- Job: a window in the top of a floor robot. Status lamps and a remote control's receiver work through it.
- Datum: the robot's centre at floor level, x to the rear, z up.
- The top cover is a dome of 1,533 mm radius with its crown at z = 93. It ends at a radius of 141 mm, with a 1 mm rounding.
- The cover's skin is 2.5 mm thick. It may be recessed for this part, but 1.2 mm must remain.
- The lamps shine through an opening in the cover, 9 mm along x by 32 mm across, centred at x = -114.
- An oval start button, 12 mm along x by 48 mm across, rises through this part at x = -97 and moves about 1 mm up and down.
- The bevel of a round lid opening begins at x = -50 on the centre line.
- Fingers and damp cloths touch it daily.
- 60,000 a year.

The part has to pass light, lie flush in a dome and let a button through. I mould it in PC, which is clear enough for lamps and infrared and tough enough for a thumb.

It is a 1.2 mm skin that follows the dome, so 1.3 mm of the cover remains under it. Its outer edge carries on the cover's 1 mm rounding.

The outline is part of an oval centred on the cover's front rim, with half axes of 55 mm along x and 50 mm across. It runs back to x = -86. That covers the lamp opening, surrounds the button and stays 36 mm clear of the lid's bevel.

The button's hole is 0.3 mm larger all round than the button. Behind it, 4.7 mm of lens remains on the centre line. The ring is narrowest toward the button's ends, about 22 mm to each side of that line, where 2.4 mm remains, so the ring round the button stays closed.

The part in build123d (millimetres):

```python
"""Display lens."""

from functools import cache
from math import sqrt
from build123d import *

DRAFT = 0.6
TOP_Z = 93
COVER_R = 141
COVER_EDGE_Z = 86.5
COVER_SEAT_Z = 83.5
DOME_R = (COVER_R**2 + (TOP_Z - COVER_EDGE_Z) ** 2) / (2 * (TOP_Z - COVER_EDGE_Z))
LENS_A, LENS_B, LENS_T = 55, 50, 1.2  # half axes of the display lens, about the front of the cover
BUTTON_X = -97
BUTTON_A = 6
BUTTON_B = 24


def oval(x, a, b):
    with BuildSketch() as s:
        with Locations((x, 0)):
            Ellipse(a, b)
    return s.sketch


def prism(sketch, start, end, draft=DRAFT, plane=Plane.XY):
    """The sketch drawn out from start to end along the plane's normal; it narrows by the draft as it goes."""
    solids = []
    for face in sketch if isinstance(sketch, list) else sketch.faces():
        solid = Solid.extrude(Pos(0, 0, start) * face, (0, 0, end - start))
        if draft:
            sides = [f for f in solid.faces() if abs(f.normal_at().Z) < 0.5]
            solid = solid.draft(sides, Plane((0, 0, start), z_dir=(0, 0, end - start)), draft)
        solids.append(plane.location * solid)
    return solids


def pocket(sketch, start, end, draft=DRAFT, plane=Plane.XY):
    add(prism(sketch, start, end, draft, plane), mode=Mode.SUBTRACT)


def dome_z(r, inset=0):
    return TOP_Z - DOME_R + sqrt((DOME_R - inset) ** 2 - r**2)


def domed_disc(r, inset, low, edge=0):
    """A disc from low up to the dome, set in by inset, with a drafted side and a rounded edge."""
    with BuildPart() as p:
        with BuildSketch(Plane.YZ) as s:
            with BuildLine():
                ThreePointArc(*[(y, dome_z(y, inset)) for y in (0, r / 2, r)])
                Polyline((r, dome_z(r, inset)), (r + 0.05, low), (0, low), (0, dome_z(0, inset)))
            make_face()
            if edge:
                fillet(max(s.vertices().sort_by(Axis.X)[-2:], key=lambda v: v.Y), edge)
        revolve(axis=Axis.Z)
    return p.solid()


@cache
def dome(inset=0):
    """All that lies under the domed top, set in by inset."""
    return domed_disc(COVER_R + 20, inset, 50)


def lens_plan(grow=0):
    return oval(-COVER_R, LENS_A + grow, LENS_B + grow)


def button_plan(grow=0):
    return oval(BUTTON_X, BUTTON_A + grow, BUTTON_B + grow)


with BuildPart() as p:
    add(domed_disc(COVER_R, 0, COVER_SEAT_Z, 1))
    add(dome(LENS_T), mode=Mode.SUBTRACT)
    add(prism(lens_plan(), COVER_SEAT_Z, TOP_Z, 0), mode=Mode.INTERSECT)
    pocket(button_plan(0.3), COVER_SEAT_Z, TOP_Z, 0)

result = p.part
```
